This is the upright body of a tailstock on a machining-centre bed. It carries the spindle bearings and contains a ring-shaped brake cylinder. Stations run rearward from its front joint face.

- Bed: 160 mm below the axis; M16 bolts 100 mm either side; 18 mm guide slot under the axis.
- Front ring: 140 spigot, 2.5 long; six M8 on 232.
- Bearing cups: 125 × 18, backs at 19 and 29.
- Locknut: 120 diameter, 52 to 74.
- Seal carrier: joint at 83, 126 spigot; six M5 on 138.
- Ring piston: 150/210, oil face at 64; four 10 mm pins on 175 reach 10 forward.
- Rear cover: joint at 90, 213 spigot, 6.5 long; twelve M8 on 227.
- Ports: G1/4 oil at 34 bar, M8 × 1 bleed and grease.
- A 250 mm plate turns ahead of station −25.
- Load: 5 kN across the axis at −54; 690 N m.
- Coolant outside. 300 a year.

Bearing seats, oil cylinder and foot have to stay in line, so they are one iron sand casting, stress relieved before finishing. A wooden pattern suits 300 a year.

Both cups seat against one 10 mm shoulder with a 116 mm bore. The sole is ground last, to set the 160 mm centre height from the finished seats.

A 254 mm drum stands on a neck and a 24 mm cross web. The foot is 30 mm thick and passes 5 mm below the turning plate. Its bolt slots are open-ended because the drum and front ring overhang them. Five cored pockets at the front and two hollows under the neck even out the walls.

A gallery 2 mm deep in the cylinder floor spreads oil behind the seated piston. At 34 bar the hoop stress is about 3.4 × 105 / 14 = 26 MPa where the cover's tapped holes thin the wall.

The model, in build123d:

```python
"""Housing. Here y runs rearward and is 54 at the front joint face; z is the height above the bed."""

from math import radians, sqrt, tan
from build123d import *

CENTRE_HEIGHT = 160
EDGE, BREAK = 1, 0.5  # chamfers
PITCH = {5: 0.8, 6: 1, 8: 1.25, 10: 1.5, 12: 1.75}
TAP_DRILL = {5: 4.2, 6: 5, 8: 6.8, 10: 8.5, 12: 10.2}
TAP_RUNOUT, DRILL_POINT = 3, 140
REAM_STOCK, REAM_RUNOUT = 0.2, 1.5
PLATE_T = 29
PLATE_RECESS = 3
BEARING_D = 125
BEARING_T = 23
CUP_W = 18
NUT_T = 22
MIDDLE_SEAL = (85, 110, 10)
SEAL_SPARE = 0.5
LEAD_IN, LEAD_IN_D = 2, 1.4  # 20 degree ramps that O-rings pass
RING_GAP, RING_T = 1, 24
RING_SPIGOT_D = 140
RING_GLAND_D = 220
RING_GLAND_W = 2.8
RING_GLAND_H = 1.5
RING_SCREWS = 6
RING_PCD = 232
RING_TAP = 16
DRUM_D, DRUM_L, NECK_R = 254, 90, 13
FOOT_W, FOOT_FRONT, FOOT_BACK, FOOT_T, FOOT_CORNER = 300, 18, 148, 30, 2
WEB_Y, WEB_T, WEB_TOP_W, WEB_FOOT_W, CAST_FILLET = 90, 24, 253, 255, 3
BOLT_SLOT_W, BOLT_SPAN, BOLT_INSET = 18, 200, 25  # for M16 bed bolts
FOOT_SKIM, FLAT_X, FLAT_R, FLAT_GAP = 1.5, 82, 10, 0.2  # the top of the foot is milled flat for their washers
WEB_FLAT_X = WEB_FOOT_W / 2 + FLAT_GAP + FLAT_R
KEYWAY_W, KEYWAY_DEPTH = 18, 5  # 18 H7, for guide keys in an ISO 299 bed slot
KEY_YS, KEY_TAP = (38, 118), 10
DRAFT = 1  # both ways from the middle of the web
RING_RECESS, SHOULDER_D, SHOULDER_W, NUT_ROOM_D = 3, 116, 10, 126
POCKET_ID, POCKET_OD, POCKET_DEPTH, POCKET_R, RIBS, RIB_W = 146, 208, 44, 5, 5, 14
HOLLOW_SPAN, HOLLOW_W, HOLLOW_L, HOLLOW_H = 74, 44, 68, 38
CYLINDER_ID, CYLINDER_OD, CYLINDER_L, CYLINDER_DEPTH = 150, 210, 11, 19
GALLERY_ID, GALLERY_OD, GALLERY_DEPTH = 160, 194, 2
CHANNEL_W, CHANNEL_DEPTH = 6, 5  # rises from the crown of the gallery to the bleed passage
DRAIN_D, DRAIN_Y = 5, 136  # from the lowest point of the disc room into the keyway
SPRING_PCD = 175
PINS = 4
PIN_D = 10
PIN_HOLE_DEPTH = 10.5
PIN_START = 45
PIN_GUIDE_D = PIN_D + 0.06
CARRIER_T = 5
CARRIER_LIP = 2.5
ANCHORS = 6
ANCHOR_PCD = 138
ANCHOR_TAP = 10
COVER_SPIGOT_D = 213
COVER_SCREWS = 12
COVER_PCD = 227
COVER_TAP = 16
COVER_SCREW_START = 180 / COVER_SCREWS
NOSE_Y = PLATE_T - PLATE_RECESS
RING_Y = PLATE_T + RING_GAP
DRUM_FRONT = RING_Y + RING_T
DRUM_BACK = DRUM_FRONT + DRUM_L
FLANGE_T = 23
ABUTMENT_L = 1
FRONT_CONE_Y = NOSE_Y + FLANGE_T + ABUTMENT_L
SHOULDER_Y = FRONT_CONE_Y + BEARING_T
NUT_Y = SHOULDER_Y + SHOULDER_W + BEARING_T
CARRIER_Y, CARRIER_L = NUT_Y + NUT_T + 1, SEAL_SPARE + MIDDLE_SEAL[2] + CARRIER_LIP
TAIL_Y = CARRIER_Y + CARRIER_L
BOSS_Y = TAIL_Y - CARRIER_T
PISTON_Y = BOSS_Y - CYLINDER_DEPTH
RING_FLOOR_Y, REAR_CUP_Y, GALLERY_Y = DRUM_FRONT + RING_RECESS, SHOULDER_Y + SHOULDER_W, PISTON_Y - GALLERY_DEPTH
CUP_SEAT_D = BEARING_D - 0.03  # N7
RING_REGISTER = [(RING_SPIGOT_D, DRUM_FRONT), (RING_SPIGOT_D, RING_FLOOR_Y)]
BEARING_BORES = [
    (CUP_SEAT_D + 2 * BREAK, RING_FLOOR_Y), (CUP_SEAT_D, RING_FLOOR_Y + BREAK), (CUP_SEAT_D, SHOULDER_Y),
    (SHOULDER_D, SHOULDER_Y), (SHOULDER_D, REAR_CUP_Y), (CUP_SEAT_D, REAR_CUP_Y), (CUP_SEAT_D, REAR_CUP_Y + CUP_W),
    (NUT_ROOM_D, REAR_CUP_Y + CUP_W + LEAD_IN), (NUT_ROOM_D, BOSS_Y - BREAK), (NUT_ROOM_D + 2 * BREAK, BOSS_Y)]
BRAKE_BORES = [
    (CYLINDER_ID - LEAD_IN_D, BOSS_Y), (CYLINDER_ID, BOSS_Y - LEAD_IN), (CYLINDER_ID, PISTON_Y),
    (GALLERY_ID, PISTON_Y), (GALLERY_ID, GALLERY_Y), (GALLERY_OD, GALLERY_Y), (GALLERY_OD, PISTON_Y),
    (CYLINDER_OD - 2 * EDGE, PISTON_Y), (CYLINDER_OD, PISTON_Y + EDGE), (CYLINDER_OD, PISTON_Y + CYLINDER_L),
    (COVER_SPIGOT_D, PISTON_Y + CYLINDER_L + 2 * LEAD_IN), (COVER_SPIGOT_D, DRUM_BACK - LEAD_IN),
    (COVER_SPIGOT_D + LEAD_IN_D, DRUM_BACK)]
RING_GLAND_ID, RING_GLAND_Y = RING_GLAND_D - 2 * RING_GLAND_W, DRUM_FRONT + RING_GLAND_H
RING_GLAND = [(RING_GLAND_ID, DRUM_FRONT), (RING_GLAND_D, DRUM_FRONT),
              (RING_GLAND_D, RING_GLAND_Y), (RING_GLAND_ID, RING_GLAND_Y)]
FEED_DEPTH = 12
BLEED = dict(angle=19, aside=0, y=115, spot=14, seat=DRUM_D / 2 - 1, d=8, pitch=1, drill=7, tap=14,
             passage=3, to=(CYLINDER_OD - CHANNEL_W) / 2 - EDGE)
OIL = dict(angle=-72, aside=0, y=108, spot=30, seat=DRUM_D / 2 - 3, d=13.16, pitch=1.337, drill=11.8, tap=14.5,
           passage=6, to=SPRING_PCD / 2)  # ISO 228 G1/4
GREASE = dict(BLEED, angle=OIL["angle"], aside=-26, y=OIL["y"], spot=18, seat=DRUM_D / 2 - 6, tap=9,
              passage=6, to=54)  # DIN 71412 nipple; grease passes both bearings to the front seal
EYE = dict(angle=0, aside=0, y=79, spot=26, seat=DRUM_D / 2 - 1, d=10, pitch=PITCH[10], drill=TAP_DRILL[10],
           tap=19)  # for a DIN 580 M10 lifting eye over the centre of mass
FLIP = Rot(180, 0, 0)
DOWN = (Align.CENTER, Align.CENTER, Align.MAX)
UP = (Align.CENTER, Align.CENTER, Align.MIN)


def on_axis(y, angle=0):
    """A frame on the spindle axis at station y, its z pointing to the rear."""
    return Location((0, y, CENTRE_HEIGHT), (-90, 0, 0)) * Rot(0, 0, -angle)


def on_circle(y, pcd, count, angle=0):
    return [on_axis(y, angle + 360 / count * k) * Pos(pcd / 2, 0) for k in range(count)]


def on_port(port):
    return Location((0, port["y"], CENTRE_HEIGHT), (0, port["angle"], 0)) * Pos(port["aside"], 0, port["seat"])


def on_floor(port):
    """Where a port's passage ends, seen along the axis in a frame of on_axis."""
    return (Rot(0, 0, port["angle"]) * Pos(0, -port["to"])).position


def half_section(*corners):
    """Half section of a round piece from (diameter, z) corners; a third number chamfers the corner."""
    with BuildSketch(Plane.XZ) as half:
        Polygon(*[(d / 2, z) for d, z, *_ in corners], align=None)
        for d, z, size in (corner for corner in corners if len(corner) == 3):
            chamfer(half.vertices().sort_by_distance((d / 2, z, 0))[0], size)
    return half.sketch


def point_length(d):
    return d / 2 / tan(radians(DRILL_POINT / 2))


def drilled_hole(d, depth):
    """A blind hole from z = 0 downward, ending in the drill's point."""
    with BuildPart() as hole:
        revolve(half_section((0, 0), (0, -depth - point_length(d)), (d, -depth), (d, 0)))
    return hole.part


def tapped_hole(d, depth, drill=None):
    with BuildPart() as hole:
        add(drilled_hole(drill or TAP_DRILL[d], depth + TAP_RUNOUT))
        Cylinder(d / 2, depth, align=DOWN)
    return hole.part


def dowel_hole(d, depth):
    with BuildPart() as hole:
        add(drilled_hole(round(d) - REAM_STOCK, depth + REAM_RUNOUT))
        Cylinder(d / 2, depth, align=DOWN)
    return hole.part


def foot_top(y):
    """Height of the foot's top as cast, at station y."""
    return FOOT_T + FOOT_SKIM + (WEB_Y - FOOT_FRONT - abs(WEB_Y - y)) * tan(radians(DRAFT))


def housing_casting(stock=0):
    """Drum, neck, web and foot as cast, with stock on the faces that are machined."""
    slope, spare = tan(radians(DRAFT)), stock + 1.5
    parting = Plane.XZ.offset(-WEB_Y)
    radius = DRUM_D / 2 + (WEB_Y - DRUM_FRONT) * slope
    top = foot_top(WEB_Y)
    neck_z = top + NECK_R
    neck_x = sqrt((radius + NECK_R) ** 2 - (CENTRE_HEIGHT - neck_z) ** 2)
    with BuildSketch(parting) as foot:
        with Locations((0, top)):
            Rectangle(FOOT_W + 2 * spare, top + spare, align=(Align.CENTER, Align.MAX))
    with BuildSketch(parting) as upright:
        Polygon((0, CENTRE_HEIGHT), (-neck_x, neck_z), (-neck_x, 0), (neck_x, 0), (neck_x, neck_z), align=None)
        with Locations((-neck_x, neck_z), (neck_x, neck_z)):
            Circle(NECK_R, mode=Mode.SUBTRACT)
        with Locations(Location((0, CENTRE_HEIGHT), -90)):
            Circle(radius)
        add(foot.sketch_local)
    with BuildSketch(parting) as outline:
        Polygon((-WEB_FOOT_W / 2, FOOT_T), (WEB_FOOT_W / 2, FOOT_T),
                (WEB_TOP_W / 2, CENTRE_HEIGHT), (-WEB_TOP_W / 2, CENTRE_HEIGHT), align=None)
        add(foot.sketch_local)
        fillet(outline.vertices().group_by(Axis.Y)[1].sort_by(Axis.X)[1:3], CAST_FILLET)
    with BuildPart() as web:
        extrude(upright.sketch, WEB_T, both=True, taper=DRAFT)
        with Locations((0, WEB_Y, CENTRE_HEIGHT)):
            Box(2 * FOOT_W, WEB_T, 2 * FOOT_W)
        fillet(web.edges(Select.NEW), CAST_FILLET)
        extrude(outline.sketch, WEB_T, both=True, taper=DRAFT, mode=Mode.INTERSECT)
    with BuildPart() as casting:
        for sketch, front, back in ((upright, DRUM_FRONT, DRUM_BACK), (foot, FOOT_FRONT, FOOT_BACK)):
            extrude(sketch.sketch, WEB_Y - front + stock, taper=DRAFT)
            extrude(sketch.sketch, WEB_Y - back - stock, taper=DRAFT)
        add(web.part)
    return casting.part


def housing_pockets():
    # Cored pockets behind the seal ring even out the walls
    with BuildPart() as pockets:
        with BuildSketch(Plane.XY.offset(-POCKET_R)) as mouths:
            Circle(POCKET_OD / 2)
            Circle(POCKET_ID / 2, mode=Mode.SUBTRACT)
            with PolarLocations(POCKET_OD / 2, RIBS):
                Rectangle(POCKET_OD / 2, RIB_W, mode=Mode.SUBTRACT)
            fillet(mouths.vertices(), 2 * POCKET_R)
        extrude(amount=POCKET_DEPTH + POCKET_R, taper=2 * DRAFT)
        fillet(pockets.edges().group_by(Axis.Z)[-1], POCKET_R)
    return on_axis(DRUM_FRONT, 90) * pockets.part


def neck_hollows():
    # Cored from below, they make a box of the heavy neck
    with BuildPart() as hollows:
        with BuildSketch(Plane.XY.offset(-2 * POCKET_R)), Locations((0, DRUM_FRONT + DRUM_L / 2)):
            with GridLocations(HOLLOW_SPAN, 0, 2, 1):
                RectangleRounded(HOLLOW_W, HOLLOW_L, 2 * POCKET_R)
        extrude(amount=HOLLOW_H + 2 * POCKET_R, taper=DRAFT)
        fillet(hollows.edges().group_by(Axis.Z)[-1], POCKET_R)
    return hollows.part


def foot_flats():
    """What is milled off the top of the foot: before, behind and beside the web, and at both ends of the neck."""
    with BuildPart() as flats:
        with BuildSketch(Plane.XZ.offset(WEB_T / 2 + FLAT_GAP - WEB_Y)), Locations((FOOT_W / 2, FOOT_T + FLAT_R)):
            SlotCenterToCenter(FOOT_W - 2 * FLAT_X, 2 * FLAT_R)
        extrude(amount=WEB_Y)
        fillet(flats.edges().group_by(Axis.Y)[-1], CAST_FILLET)
        mirror(about=Plane.XZ.offset(-WEB_Y))
        with BuildSketch(Plane.XZ.offset(-WEB_Y)), Locations((FOOT_W / 2, FOOT_T + FLAT_R)):
            SlotCenterToCenter(FOOT_W - 2 * WEB_FLAT_X, 2 * FLAT_R)
        extrude(amount=WEB_T, both=True)
        mirror(about=Plane.YZ)
        for y, side in ((DRUM_FRONT, Align.MAX), (DRUM_BACK, Align.MIN)):
            with Locations((0, y, FOOT_T)):
                Box(FOOT_W, DRUM_FRONT, FLAT_R, align=(Align.CENTER, side, Align.MIN))
    return flats.part


floor = on_axis(PISTON_Y)
with BuildPart() as bores:
    revolve(half_section((0, DRUM_FRONT), *RING_REGISTER, *BEARING_BORES, *BRAKE_BORES, (0, DRUM_BACK)))
    revolve(half_section(*RING_GLAND))
with BuildPart() as housing:
    add(housing_casting())
    add([housing_pockets(), neck_hollows()], mode=Mode.SUBTRACT)
    # Sole, outline and top of the foot, bolt slots and keyway
    Box(2 * FOOT_W, 2 * FOOT_W, FOOT_T, align=DOWN, mode=Mode.SUBTRACT)
    with BuildSketch(), Locations((0, (FOOT_FRONT + FOOT_BACK) / 2)):
        Rectangle(2 * FOOT_W, FOOT_W)
        RectangleRounded(FOOT_W, FOOT_BACK - FOOT_FRONT, FOOT_CORNER, mode=Mode.SUBTRACT)
        with GridLocations(BOLT_SPAN, FOOT_BACK - FOOT_FRONT, 2, 2):
            SlotCenterToCenter(2 * BOLT_INSET, BOLT_SLOT_W, rotation=90)
    extrude(amount=foot_top(WEB_Y) + EDGE, mode=Mode.SUBTRACT)
    add(foot_flats(), mode=Mode.SUBTRACT)
    Box(KEYWAY_W, 2 * FOOT_W, KEYWAY_DEPTH, align=UP, mode=Mode.SUBTRACT)
    with Locations([Location((0, y, KEYWAY_DEPTH), (180, 0, 0)) for y in KEY_YS]):
        add(tapped_hole(6, KEY_TAP), mode=Mode.SUBTRACT)
    # Bearing seats and brake cylinder
    add(on_axis(0) * bores.part, mode=Mode.SUBTRACT)
    with Locations([place * FLIP for place in on_circle(DRUM_FRONT, RING_PCD, RING_SCREWS)]):
        add(tapped_hole(8, RING_TAP), mode=Mode.SUBTRACT)
    with Locations(on_circle(DRUM_BACK, COVER_PCD, COVER_SCREWS, COVER_SCREW_START)):
        add(tapped_hole(8, COVER_TAP), mode=Mode.SUBTRACT)
    with Locations(on_circle(BOSS_Y, ANCHOR_PCD, ANCHORS)):
        add(tapped_hole(5, ANCHOR_TAP), mode=Mode.SUBTRACT)
    with Locations(on_circle(PISTON_Y, SPRING_PCD, PINS, PIN_START)):
        add(dowel_hole(PIN_GUIDE_D, PIN_HOLE_DEPTH), mode=Mode.SUBTRACT)
    # Oil feed, bleed channel and drain
    with Locations(floor * Pos(on_floor(OIL))):
        add(drilled_hole(OIL["passage"], FEED_DEPTH), mode=Mode.SUBTRACT)
    with BuildSketch(floor):
        SlotArc(Edge.make_line((0, (CHANNEL_W - GALLERY_OD) / 2 - BREAK), on_floor(BLEED)), CHANNEL_W)
    extrude(amount=-CHANNEL_DEPTH, mode=Mode.SUBTRACT)
    with Locations((0, DRAIN_Y)):
        Cylinder(DRAIN_D / 2, CENTRE_HEIGHT - CYLINDER_OD / 2, align=UP, mode=Mode.SUBTRACT)
    # Ports and the hole for a lifting eye
    for port in (BLEED, OIL, GREASE, EYE):
        with Locations(on_port(port)):
            Cylinder(port["spot"] / 2, port["spot"], align=UP, mode=Mode.SUBTRACT)
            add(tapped_hole(port["d"], port["tap"], port["drill"]), mode=Mode.SUBTRACT)
            if "passage" in port:
                add(drilled_hole(port["passage"], port["seat"] - port["to"]), mode=Mode.SUBTRACT)

result = housing.part
```
